At its free end, a 5.2 kg roller brush needs a journal that runs in a ball bearing. The brush ends in a flat face 50 mm across, with a 20 mm centring bore and four M5 threads on a 35 mm circle. From that face, the bearing's inner ring (12 mm bore, 17.1 mm outside, 8 mm wide) sits at 54.5 to 62.5 mm, and must be clamped by an M5 screw with a 16 mm washer. No torque is driven through this end. It carries half the brush, 26 N, and 78 N in a knock, at up to 150 rpm in spray and grit. 500 a year.

Strength hardly matters here: 78 N at 58.5 mm is 4.6 N m, or 14 MPa in a 15 mm shank. What counts is running true and not rusting. I turn it from 303 stainless bar, and then drill the flange.

The flange is as wide as the brush's end, 50 mm, and 5 mm thick. A pilot 3 mm long enters the 20 mm bore and centres the journal, so the four 5.5 mm screw holes needn't. A 2 mm radius joins shank and flange.

The shank is 15 mm across up to 54.5 mm. There it steps down to 12 mm, which leaves a 1.5 mm shoulder that bears on the inner ring only. The journal ends at 62 mm, half a millimetre inside the ring's face, so the washer clamps the ring. The end has an M5 thread 12 mm deep.

CAD program (CadQuery, mm):

```python
"""Brush stub."""

import cadquery as cq

MODULE_Y = 137  # along the brush's axis: where the solar panel that it sweeps begins
CLEAR = {3: 3.4, 4: 4.5, 5: 5.5, 6: 6.6}
EDGE = 0.5
PLATE_Y, PLATE_T = 84, 8
PLATE_IN = PLATE_Y + PLATE_T
BORE = 12
BEARING_W = 8
END_TAP = 12
NIP = 0.5
SHAFT_D = 15
BRUSH_Y = MODULE_Y + 24
PLUG_COLLAR = 4
STUB_FLANGE_D, STUB_FLANGE_T, STUB_PCD, STUB_PILOT = 50, 5, 35, (20, 3)
BRUSH_FLOAT = 2.5  # this end's bearing can slide so far either way in its housing

STUB_SHANK = BRUSH_Y - PLUG_COLLAR - PLATE_IN - BRUSH_FLOAT - BEARING_W

end = STUB_SHANK + BEARING_W - NIP
pilot = STUB_PILOT[0] / 2 - 0.02

flange = cq.Workplane("XY").circle(STUB_FLANGE_D / 2).extrude(STUB_FLANGE_T).edges("%CIRCLE").chamfer(EDGE)
spigot = cq.Workplane("XY").circle(pilot).extrude(-STUB_PILOT[1]).faces("<Z").edges().chamfer(EDGE)
shank = cq.Workplane("XY").circle(SHAFT_D / 2).extrude(STUB_SHANK)
journal = cq.Workplane("XY").circle(BORE / 2).extrude(end).faces(">Z").edges().chamfer(EDGE)

part = flange.union(spigot).union(shank).union(journal)
part = part.edges(
    cq.selectors.BoxSelector(
        (-SHAFT_D / 2 - 0.5, -SHAFT_D / 2 - 0.5, STUB_FLANGE_T - 0.1),
        (SHAFT_D / 2 + 0.5, SHAFT_D / 2 + 0.5, STUB_FLANGE_T + 0.1),
        boundingbox=True,
    )
).fillet(2)

screws = cq.Workplane("XY").polarArray(STUB_PCD / 2, 45, 360, 4).circle(CLEAR[5] / 2).extrude(STUB_FLANGE_T)
part = part.cut(screws)
part = part.faces(">Z").workplane(origin=(0, 0, end)).hole(5, END_TAP)

result = part
```
